Lid of a 300 mm wafer prealigner, carrying its shelf mechanism. Places: x/y in mm from the spindle axis, x to the right, heights from the lid's underside.

Below, M3 threads: column -10.75/89, 25.75/89; socket panel 35.8/-86.5, 65.2/-86.5; post 76/-68.3; motor bracket -81.9/-6.4, -79.2/-22; 10 mm guide shafts 25.7/57.3, -37.7/-54.2, located to height 1.5. M4 threads: post -76.5/18, board carrier 90.5/-64.3.

Above, at height 6: shelf yoke with 56 mm spigot, M3 screws on radius 32.5 at 45°; bracket of a 0.65 kg camera, M4 screws 47.5/88.5, 77/88.5, 77/63.5, or mirrored left.

Hall sensors below, 3.75/79.5 and -3.75/-79.5, read magnets above: noses 5 x 4.5 mm, M2 screws 5.5 mm either side in x. Cable clips, M2: 23.8/-56.8, 58.1/29.3, 38/75.3.

Sheet covers: 184 mm square inside, centred on x 4.5, tops at height 1.9.

Lift stall pushes up with 57 N. Wiped with alcohol. 300 a year.

Two Hall sensors have to read magnets on the far side of this lid, which rules out magnetic steel. 6061-T6, milled and anodised, lets the field through and stands alcohol. Each sensor's nose sits in a 4.7 mm deep pocket, so only 1.3 mm of metal lies over it and the top stays closed.

At 6 mm thick, the plate takes the 3 mm high M3 heads in 3.2 mm counterbores, below the wiped surface. Over the guide shafts, whose seats are 1.5 mm deep, 1.3 mm is left under the head. If one such web took the whole lift force, it would see 57 / (π x 5.5 x 1.3) = 2.5 N/mm² in shear.

A 56 mm bore centres the yoke. Six M4 threads, three on each side, let the camera hang right or left.

The lower 2 mm is a 183.6 mm square inside the covers; the upper 4 mm, 187 mm square, closes over them.

The model, in CadQuery:

```python
"""Top plate."""

import math
import cadquery as cq

BODY, BODY_X, BODY_R = 187, 4.5, 10
TOP_T = 6
TOP_REBATE = 2
TOP_CHAMFER = 1
COVER_T, COVER_INSET = 1.2, 0.3
SKIN = BODY / 2 - COVER_INSET
WALL = SKIN - COVER_T
COVER_SEAT = WALL - 0.2
COVER_SEAT_R = 8.5
READER_SEAT = [(47.5, 88.5), (77, 88.5), (77, 63.5)]
SPARE_SEAT = [(-x, y) for x, y in READER_SEAT]
COLUMN_X = 7.5
COLUMN_PITCH = 36.5
COLUMN_TOP = [(COLUMN_X + s * COLUMN_PITCH / 2, 89) for s in (-1, 1)]
PANEL_X = 50.5
PANEL_ENDS = [(PANEL_X + s * 14.7, -86.5) for s in (-1, 1)]
SQUARE_POST = (-76.5, 18)
ROUND_POST = (76, -68.3)
WASHER_SEAT = (9.4, 2.5)  # diameter, depth
CARRIER_TOP = (90.5, -64.3)
SHAFTS, SHAFT_D = [(25.7, 57.3), (-37.7, -54.2)], 10
SHAFT_TOP_SEAT = 1.5
YOKE_SPIGOT = 56
YOKE_BOLT_R = 32.5
BEAM_SENSOR = (3.75, 79.5)
SPREAD_ANGLE = 190
SPREAD_BRACKET_SCREWS = [(81.8, -7.9), (81.8, 7.9)]  # along and across SPREAD_ANGLE
CLIPS = {"front": (20, -55, 65), "middle": (54, 30, 80), "rear": (38, BEAM_SENSOR[1], 0)}  # under the top plate: x, y, the lead's heading
CLIP_SCREW_Y = 4.2
HALL_POCKET = (5.1, 4.7)
HALL_SCREWS, HALL_THREAD = [(-5.5, 0), (5.5, 0)], (2, 3.7)
PITCH = {1.6: 0.35, 2: 0.4, 2.5: 0.45, 3: 0.5, 4: 0.7, 6: 1}
CLEAR = {1.6: 1.8, 2: 2.4, 2.5: 2.9, 3: 3.4, 4: 4.5, 6: 6.6}
RECESS = {1.6: 3.3, 2: 4.2, 2.5: 4.8, 3: 6.3, 4: 8}
SUNK = {3: 3.2, 4: 4.2}


def swung(points, angle):
    c, s = math.cos(math.radians(angle)), math.sin(math.radians(angle))
    return [(x * c - y * s, x * s + y * c) for x, y in points]


def polar(r, angle):
    return swung([(r, 0)], angle)[0]


def tap(part, points, m, depth):
    """A blind thread; the tap drill runs two pitches further."""
    return (
        part.pushPoints(points)
        .circle(m / 2)
        .cutBlind(depth)
        .pushPoints(points)
        .circle((m - PITCH[m]) / 2)
        .cutBlind(depth + 2 * PITCH[m])
    )


BEAM_SENSORS = [swung([BEAM_SENSOR], angle)[0] for angle in (0, 180)]
BEAM_SENSOR_SCREWS = [(x + a, y + b) for x, y in BEAM_SENSORS for a, b in HALL_SCREWS]
CLIP_SCREWS = []
for x, y, heading in CLIPS.values():
    dx, dy = polar(CLIP_SCREW_Y, heading - 90)
    CLIP_SCREWS.append((x + dx, y + dy))
TOP_SCREWS = [*COLUMN_TOP, *PANEL_ENDS, ROUND_POST, *SHAFTS]
SPREAD_SCREWS = swung(SPREAD_BRACKET_SCREWS, SPREAD_ANGLE)
WASHER_SCREWS = [SQUARE_POST, CARRIER_TOP]


cover_seat = (
    cq.Workplane("XY", origin=(BODY_X, 0, 0))
    .rect(2 * COVER_SEAT, 2 * COVER_SEAT)
    .extrude(TOP_REBATE)
    .edges("|Z")
    .fillet(COVER_SEAT_R)
)

plate = (
    cq.Workplane("XY", origin=(BODY_X, 0, TOP_REBATE))
    .rect(BODY, BODY)
    .extrude(TOP_T - TOP_REBATE)
    .edges("|Z")
    .fillet(BODY_R)
    .faces(">Z")
    .edges()
    .chamfer(TOP_CHAMFER)
    .union(cover_seat)
)

# from above
plate = (
    plate.copyWorkplane(cq.Workplane("XY", origin=(0, 0, TOP_T)))
    .pushPoints([(0, 0)])
    .hole(YOKE_SPIGOT)
    .polarArray(YOKE_BOLT_R, 45, 360, 4)
    .hole(3)
    .pushPoints(READER_SEAT + SPARE_SEAT)
    .hole(4)
    .pushPoints(TOP_SCREWS + SPREAD_SCREWS)
    .cboreHole(CLEAR[3], RECESS[3], SUNK[3])
    .pushPoints(WASHER_SCREWS)
    .cboreHole(CLEAR[4], *WASHER_SEAT)  # seats for washers
)

# from below
plate = (
    plate.copyWorkplane(cq.Workplane("XY"))
    .pushPoints(SHAFTS)
    .circle(SHAFT_D / 2)
    .cutBlind(SHAFT_TOP_SEAT)
    .pushPoints(BEAM_SENSORS)
    .circle(HALL_POCKET[0] / 2)
    .cutBlind(HALL_POCKET[1])  # the beams' sensors read through the skin
)
plate = tap(plate, BEAM_SENSOR_SCREWS + CLIP_SCREWS, *HALL_THREAD)

result = plate
```
